- Output gear of a small gearmotor in a pipe camera. The same part serves two drives, roll and tilt.
- Shaft: 2.5 mm, with a flat 1.0 mm from its centre; the flat ends 6.4 mm from the motor's face.
- Lane: the gears it meets begin 3.9 mm (roll) and 4.2 mm (tilt) from the motor's face, and end at 6.4 mm.
- Roll mate: 70 teeth at 16.8 mm centres. Tilt mate: 48 teeth at 12.4 mm.
- Both mates are module 0.4, 20°, with a profile shift of -0.25.
- Room: a 7.6 mm hole round it in the tilt drive.
- Torque: 0.04 N m at worst, both ways, slow.
- Dry nitrogen, no relubrication.
- 400 a year.

Both centre distances give the same count: 2 x 16.8 / 0.4 - 70 = 14, and 2 x 12.4 / 0.4 - 48 = 14. Fourteen standard teeth would be undercut at the root. A profile shift of +0.25 cures that, and it matches the mates' -0.25, so the centres stay as they are.

The teeth are 2.2 mm wide and fill the narrower tilt lane, from 4.2 mm to the end of the shaft's flat. The tip circle is 6.6 mm, 0.5 mm clear of the hole. At 2.8 mm pitch radius the worst torque gives 14 N, little for teeth of this width, so free-cutting brass will do and runs well with scant grease.

The bore copies the flatted shaft with 0.03 mm of play, so the flat carries the torque. There's no room for a set screw, and retaining compound holds it endways. It is turned, broached and hobbed.

CAD program (build123d, mm):

```python
"""Pinion. Its end toward the motor is on z = 0, 4.2 mm from the motor's face; z runs away from the motor."""

from math import acos, cos, degrees, pi, radians, sin, tan
from build123d import *

def polar(r, angle):
    return r * cos(radians(angle)), r * sin(radians(angle))


SIDES = (-1, 1)
SLIP = 0.03
FINE_MODULE, FINE_BACKLASH, FINE_SHIFT, FINE_W = 0.4, 0.06, 0.25, 2.2
PINION_TEETH = 14
MICRO_SHAFT = 2.5
MICRO_FLAT = 1


def raised(sketch, plane, low, high, mode=Mode.ADD):
    """A sketch on the plane, extruded between two levels along the plane's normal."""
    extrude(plane.offset(low) * sketch, high - low, dir=plane.z_dir, mode=mode)


def pocket(us, vs, r):
    with BuildSketch(mode=Mode.PRIVATE) as s:
        with Locations((sum(us) / 2, sum(vs) / 2)):
            RectangleRounded(abs(us[1] - us[0]), abs(vs[1] - vs[0]), r) if r else Rectangle(abs(us[1] - us[0]), abs(vs[1] - vs[0]))
    return s.sketch


def circle(d, centre=(0, 0)):
    with BuildSketch(mode=Mode.PRIVATE) as s:
        with Locations(centre):
            Circle(d / 2)
    return s.sketch


def flatted(d, flat):
    """A circle with a flat toward +X."""
    return circle(d) - pocket((flat, d), (-d, d), 0)


def teeth(module, count, backlash, shift=0):
    """Involute spur teeth, 20 degrees, the first one on +X."""
    pitch, angle = module * count / 2, radians(20)
    base, tip, root = pitch * cos(angle), pitch + module * (1 + shift), pitch - module * (1.25 - shift)
    involute = lambda a: tan(a) - a
    half = lambda r: degrees((pi / 2 + 2 * shift * tan(angle) - backlash / module) / count + involute(angle) - involute(acos(min(base / r, 1))))
    foot = max(base, root)
    flank = [foot, (2 * foot + tip) / 3, tip]
    with BuildSketch(mode=Mode.PRIVATE) as s:
        with BuildLine():
            edges = []
            for a in (360 * k / count for k in range(count)):
                for side in SIDES:
                    edges.append(Edge.make_three_point_arc(*[polar(r, a + side * half(r)) for r in flank]))
                    if foot > root:
                        edges.append(Edge.make_line(polar(root, a + side * half(foot)), polar(foot, a + side * half(foot))))
                edges.append(Edge.make_three_point_arc(*[polar(tip, a + k * half(tip)) for k in (-1, 0, 1)]))
                edges.append(Edge.make_three_point_arc(*[polar(root, a + t) for t in (half(foot), 180 / count, 360 / count - half(foot))]))
            add(edges)
        make_face()
    return s.sketch


with BuildPart() as pinion:
    raised(teeth(FINE_MODULE, PINION_TEETH, FINE_BACKLASH, FINE_SHIFT), Plane.XY, 0, FINE_W)
    raised(flatted(MICRO_SHAFT + SLIP, MICRO_FLAT + SLIP / 2), Plane.XY, 0, FINE_W, Mode.SUBTRACT)

result = pinion.part
```
